For the wide drawer of a desk we need the back, 100 a year. It joins two sides, 66 high and 15 thick, whose inner faces are 523 apart. Each has a groove 6.2 wide and 4.5 deep across its inner face, 5.9 from the rear end.

Heights are from the sides' lower edge. A 6 mm bottom panel lies at 7.75 to 13.75 and enters the back by 5.5. A fixed guide, 20 wide with square corners, runs front to rear along the drawer's centre line, with its underside at 58. It has to steer the drawer here, with up to 50 N sideways.

A catch that stops the drawer turns on a 3 × 16 wood screw on the inner face, 60 beside the centre and at height 51; catch and washer take up 6.5 of the screw. A jerk on the drawer pulls that screw with about 80 N. Nobody sees this piece in use.

Steering wear and a screw under load both ask for hard, solid wood, so this is planed maple, 12 thick, 66 high like the sides and 531 long.

The ends are thinned to tongues 6 thick and 4 long, on the outer half of the thickness, which fit the sides' grooves with 0.5 to spare at the tip. The shoulders between them are 523 apart and set the drawer's width.

In the middle of the upper edge is a notch 20.5 wide, which gives the guide 0.25 a side. It is 11 deep, to height 55, and so passes 3 mm under the guide. The router leaves 3 mm radii in its lower corners, and that gap keeps them off the guide's square edges.

The bottom's groove is 6.5 wide and 6 deep, half the thickness. The catch's screw has 9.5 left to bite, in a 2.1 mm pilot drilled right through.

The model, in OpenSCAD:

```openscad
// Centre drawer back. It lies on its outer face: heights run along y from the lower edge, and the inner face is at z = 0.

$fn = 96;

BAY_X = 277;
PLAY = 0.5;
GUIDE_W = 20;
THIN = 6;
CENTRE_W = 2 * (BAY_X - PLAY);
CENTRE_BOX = 66;
CENTRE_WALL = 15;
CENTRE_BUTTON = 60;
BACK_T = 2 * THIN;
LOCK = 4.5;
BOTTOM_Z = 11;
TONGUE = LOCK - PLAY;
BOTTOM_GROOVE = THIN + PLAY;
NOTCH_H = 11;
NOTCH_R = 3;
BUTTON_DROP = 15;
PILOT = [[3, 2.1], [3.5, 2.5], [4, 2.8]];
eps = 0.01;

module back() {
    width = CENTRE_W - 2 * (CENTRE_WALL - TONGUE);
    translate([-width / 2, 0, -BACK_T])
        cube([width, CENTRE_BOX, BACK_T]);
}

module rebates() {
    for (x = [-CENTRE_W / 2, CENTRE_W / 2])
        translate([x, 0, -THIN])
            linear_extrude(THIN + eps)
                square([2 * CENTRE_WALL, 2 * (CENTRE_BOX + eps)], center = true);
}

module groove() {
    translate([0, BOTTOM_Z, -THIN])
        linear_extrude(THIN + eps)
            square([CENTRE_W, BOTTOM_GROOVE], center = true);
}

module button_pilot() {
    translate([CENTRE_BUTTON, CENTRE_BOX - BUTTON_DROP, -BACK_T - eps])
        cylinder(d = lookup(3, PILOT), h = BACK_T + 2 * eps);
}

module notch() {
    translate([0, CENTRE_BOX, -BACK_T - eps])
        linear_extrude(BACK_T + 2 * eps)
            offset(r = NOTCH_R)
                offset(delta = -NOTCH_R)
                    square([GUIDE_W + PLAY, 2 * NOTCH_H], center = true);
}

difference() {
    back();
    rebates();
    groove();
    button_pilot();
    notch();
}
```
